Lower half of the case of a mains-powered bench titrator of about 4 kg. Datum: bench level, middle of the 240 x 370 mm footprint, y to the rear.

- Upper shell: 3 mm walls, corners of 14 mm. The seam rises at 8° from z 19 at the front. Inside its edge the shell is rebated 2.3 mm high, leaving 1.4 mm of wall.
- Shell bosses for 3.5 mm screws from below end at (±90, -160, 29), (±91, 26, 75) and (±107, 140, 75).
- Burette drive: rests at z 36 on (-92.5 and -35.5, 62 and 99), M4 screws from below. Its 42 mm square motor hangs to z 8 at (-64, 85).
- Chassis: underside at z 10, 3 mm tapping screws at (-18, -68), (86, 47), (-84, 134), (-21, 150). Its rear panel needs x ±87 open above z 18.
- Glued feet 3 mm high.
- Cooling air must enter from below. Ethanol wipes, 5 to 40 °C.
- 1,000 a year.

The base carries weight and encloses mains parts, so I mould it in flame-retardant ABS with 3 mm walls and 1° of draft away from the seam. The floor's inside is at z 6, which leaves 2 mm under the motor.

A lip 2 mm high stands inside the shell's rebate with 0.2 mm of play and keeps the two halves in line.

The shell and drive screws come from below, some of them deep inside. Each gets a hollow tower, 11.5 mm across at its top and cored to 7.5 mm, so the screw head and driver pass up inside. A 2.5 mm floor at the top takes the head, and the 2 mm tower wall avoids a thick lump that would sink. The chassis stands on four short bosses with 2.3 mm holes for its tapping screws.

The rear wall is open over 180 mm from z 16 upward for the sockets. Ten slots of 3 x 50 mm in the floor let air in, and let any liquid out.

CAD program (CadQuery, mm):

```python
"""Base."""

from math import radians, tan
import cadquery as cq

WALL, DRAFT, SHUT_OFF, FOOT_H, LIP_H = 3, 1, 3, 3, 2
WIDTH, DEPTH, CORNER = 240, 370, 14
SEAM_FRONT, SEAM_TILT = 19, 8
SOLE_W, SOLE_FRONT, LEG_Y = 206, 9, 122
CASE_SCREWS = [(s * x, y, z) for s in (-1, 1) for x, y, z in ((90, -160, 29), (91, 26, 75), (107, 140, 75))]
PANEL_W, PANEL_SILL = 180, 16  # window for the rear panel
VENT, VENT_PITCH = 3, 6
FLOOR_VENTS = [(-86 + k * VENT_PITCH, -35) for k in range(10)]  # air comes in here, and nothing can pool on the floor
CHASSIS_Z = 10
CHASSIS_SCREWS = [(-18, -68), (86, 47), (-84, 134), (-21, 150)]
BURETTE = (-64, 68)
SCREW_Y = 17
MOTOR_Z = 36
DRIVE_SCREWS = [(s * 28.5, y) for s in (-1, 1) for y in (-6, SCREW_Y + 14)]  # the rear towers flank the motor


def slope(angle):
    return tan(radians(angle))


def rod(d, z0, z1, x=0, y=0):
    return cq.Workplane(origin=(x, y, z0)).circle(d / 2).extrude(z1 - z0)


def peg(d, root, tip, x=0, y=0):
    """A drafted boss or core, d across at its tip."""
    height = tip - root
    cone = cq.Solid.makeCone(d / 2 + height * slope(DRAFT), d / 2, height, cq.Vector(x, y, root))
    return cq.Workplane(obj=cone)


def slab(x0, x1, y0, y1, z0, z1):
    return cq.Workplane(origin=(x0, y0, z0)).box(x1 - x0, y1 - y0, z1 - z0, centered=False)


def rounded(w, h, r):
    return cq.Sketch().rect(w, h).vertices().fillet(r)


def pad(w, h, r, z0, z1, x=0, y=0, taper=0):
    """A rounded rectangle, extruded from z0 to z1."""
    return cq.Workplane(origin=(x, y, z0)).placeSketch(rounded(w, h, r)).extrude(z1 - z0, taper=taper)


def casing(walls, z0, z1, corner, inset):
    """The block inside four leaning walls (a point and the outward normal of each), with round corners."""
    body = slab(-300, 300, -300, 300, z0, z1)
    for at, normal in walls:
        out = cq.Vector(*normal)
        wall = cq.Plane(cq.Vector(*at), out.cross(cq.Vector(0, 0, 1)), out)
        body = body.cut(cq.Workplane(wall).workplane(offset=-inset).rect(2000, 2000).extrude(1000))
    return body.edges().filter(lambda e: abs(e.tangentAt(0).z) > 0.9).fillet(corner - inset)


SEAM = cq.Location((0, -DEPTH / 2, SEAM_FRONT), (1, 0, 0), SEAM_TILT)
SEAM_REAR = SEAM_FRONT + DEPTH * slope(SEAM_TILT)


def main_walls(way):
    """The four walls, drafted away from the sloping seam: up (1) for the shell, down (-1) for the base."""
    t = way * slope(DRAFT)
    sides = [((s * WIDTH / 2, -DEPTH / 2, SEAM_FRONT), (s, -t * slope(SEAM_TILT), t)) for s in (-1, 1)]
    return sides + [((0, DEPTH / 2, SEAM_REAR), (0, 1, t)), ((0, -DEPTH / 2, SEAM_FRONT), (0, -1, t))]


def over_seam(low, high):
    return cq.Workplane(cq.Plane(SEAM)).workplane(offset=low).center(0, 200).rect(600, 600).extrude(high - low)


def base_body(inset):
    """Upright under the seam, then sloping in to the sole, except at the rear leg."""
    side = 0.6 * inset
    sole = rounded(SOLE_W - 2 * side, DEPTH - 2 * side, 10 - side)
    brim = rounded(WIDTH + 14 - 2 * side, DEPTH + 8 - 2 * side, 20 - side)
    keel = (
        cq.Workplane()
        .placeSketch(
            sole.moved(cq.Location((0, SOLE_FRONT, FOOT_H + inset))),
            brim.moved(cq.Location((0, 0, inset)) * SEAM * cq.Location((0, DEPTH / 2, 0))),
        )
        .loft(ruled=True)
    )
    relief = slab(-200, 200, -250, 60, 0, 100)
    for s in (-1, 1):
        relief = relief.union(
            pad(120 + 2 * inset, 120 + 2 * inset, 28 + inset, 0, 70, s * (SOLE_W / 2 + 52), LEG_Y - 60, taper=10)
        )
    relief = relief.cut(keel).cut(over_seam(inset - 0.5, 200))
    return casing(main_walls(-1), FOOT_H + inset, 100, CORNER, inset).cut(relief)


def screw_tower(x, y, top, hole=3.9):
    """A hollow tower in a base, for a screw from below: its outside and what is cored out."""
    return peg(11.5, FOOT_H + 1, top, x, y), [peg(7.5, 0, top - 2.5, x, y), rod(hole, 0, top, x, y)]


DRIVE_POSTS = [(BURETTE[0] + x, BURETTE[1] + y) for x, y in DRIVE_SCREWS]


def panel_window():
    return pad(PANEL_W, 16, 1, PANEL_SILL, PANEL_SILL + 80, 0, DEPTH / 2, taper=-SHUT_OFF)


lip = casing(main_walls(1), 0, 200, CORNER, WALL / 2 + 0.1).intersect(over_seam(0, LIP_H))

base = base_body(0).cut(over_seam(0, 200)).union(lip)
base = base.cut(base_body(WALL)).cut(panel_window())
for tower, cores in [screw_tower(*at) for at in CASE_SCREWS] + [screw_tower(x, y, MOTOR_Z, 4.5) for x, y in DRIVE_POSTS]:
    base = base.union(tower)
    for core in cores:
        base = base.cut(core)
for x, y in FLOOR_VENTS:
    base = base.cut(pad(VENT, 50, 1, 0, FOOT_H + WALL + 1, x, y))
for x, y in CHASSIS_SCREWS:
    base = base.union(peg(6.5, FOOT_H + 1, CHASSIS_Z, x, y))
    base = base.cut(rod(2.3, 0, CHASSIS_Z, x, y))

result = base
```
